Staff plug a charger into the rear of a restaurant robot every night. By day a cap must keep splashes and grease out of that opening, and it must not get lost.

Measured from the opening's centre, at the skirt's outer face:
- The opening is 32 mm across, in a 3 mm plastic wall.
- The charging socket's nose begins 8 mm behind the outer face.
- The cap is tied to a 2 mm steel bracket, whose outer face lies 19 mm behind the skirt's. It has a level slot, 7 mm wide and 2.6 mm high, centred 13.5 mm up.
- When open, the cap hangs outside and stays within 29 mm of the skirt.
- It opens and closes by hand without tools, also with wet fingers.
- Hot spills, fat and detergent.
- 2,000 a year.

Plug, strap and anchor can be one piece if the material bends and seals. Silicone does both and stands hot fat and detergent, so the cap is moulded in it.

The plug is 32.8 mm across, 0.8 mm over the opening, and grips by squeezing. It goes in 5 mm, which keeps it off the socket's nose, and its end tapers to find the hole. A 40 mm flange stops it outside and laps the skirt by 4 mm, where 34 mm would lap it by only 1 mm. A small round tab at the lower edge gives fingers a hold.

The tie passes out through the same opening, whose radius is 16 mm. A strap from the flange's rim would have to turn back under the flange, and its 2 mm would hold that off the skirt. So the strap leaves the plug's inner end, 13.5 mm above the centre and level with the slot. Its corners lie 14.8 mm from the centre, within the end's 15.4 mm, so the plug stays round and grips the opening all the way round, with nothing under the flange.

The strap is 6 x 2 mm, which passes the slot freely. Its end has a barb 8.4 mm wide that squeezes through the 7 mm slot and opens behind the bracket. In front it has no collar: as the cap is shut, the strap slides 20 mm in through the slot, and its tip then stands 25 mm behind the bracket, above the socket's leads. A strap fixed at the slot could fold in front of the socket's nose, where the plug leaves 3 mm and a doubled strap takes 4 mm.

Open, the strap lets the plug's end 15 mm out from the skirt. The cap hangs with its lower edge swung inwards, and the flange's top edge is at most 10.3 mm further out than the strap's root. That makes 25.3 mm, within the 29 mm allowed.

The part in build123d (millimetres):

```python
"""Port cap. A plug on a strap, whose barbed end hangs in the port bracket.

It is drawn open and pulled straight out, in its place on the robot: z is the height above the floor, and y points forward.
The opening's centre, at the skirt's outer face, is at (0, -229, 109).
"""

from build123d import *

LOW = (Align.CENTER, Align.CENTER, Align.MIN)
HIGH = (Align.CENTER, Align.CENTER, Align.MAX)
Y = Vector(0, 1, 0)
THIN = 2
PORT_D, PORT_Z = 32, 109
CAP_D, CAP_T, CAP_TAB, CAP_AT = 40, 4, 4, (-252, PORT_Z)  # the cap is drawn open at this y and z
PORT_Y = -210
TETHER_Z = PORT_Z + 13.5


def facing(at, way, x=None):
    """The place at a point whose z looks along way."""
    return Location(Plane(at, x_dir=x, z_dir=way))


def revolved(*points):
    """A solid of revolution about z through these corners: (radius, z), or (radius, z, fillet)."""
    section = Face(Wire.make_polygon([(r, 0, z) for r, z, *_ in points]))
    for r, z, radius in (p for p in points if len(p) == 3):
        section = section.fillet_2d(radius, section.vertices().sort_by_distance((r, 0, z))[:1])
    return Solid.revolve(section, 360, Axis.Z)


(y, z), inside, grip = CAP_AT, PORT_Y + THIN, PORT_D / 2 + 0.4
with BuildPart() as cap:
    with Locations(facing((0, y, z), Y)):
        Cylinder(CAP_D / 2, CAP_T - 1, align=LOW)
        fillet(cap.edges().filter_by(GeomType.CIRCLE).sort_by(Axis.Y)[0], 1.5)
    with Locations(facing((0, y + CAP_T - 1, z - CAP_D / 2), Y)):  # the tab that it is pulled by
        Cylinder(CAP_TAB, 1.5, align=HIGH)
    add(facing((0, y + CAP_T - 1, z), Y) * revolved((0, 0), (grip, 0), (grip, 3.5), (grip - 1, 5), (0, 5)))  # the plug
    with BuildSketch(Plane.XY.offset(TETHER_Z)):  # the strap, which is rooted in the plug and slides in the slot, and its barb
        with Locations((0, y + CAP_T)):
            Rectangle(6, inside + 1 - y - CAP_T, align=(Align.CENTER, Align.MIN))
        Polygon((-4.2, inside), (4.2, inside), (2.5, inside + 5), (-2.5, inside + 5), align=None)
    extrude(amount=1, both=True)

result = cap.part
```
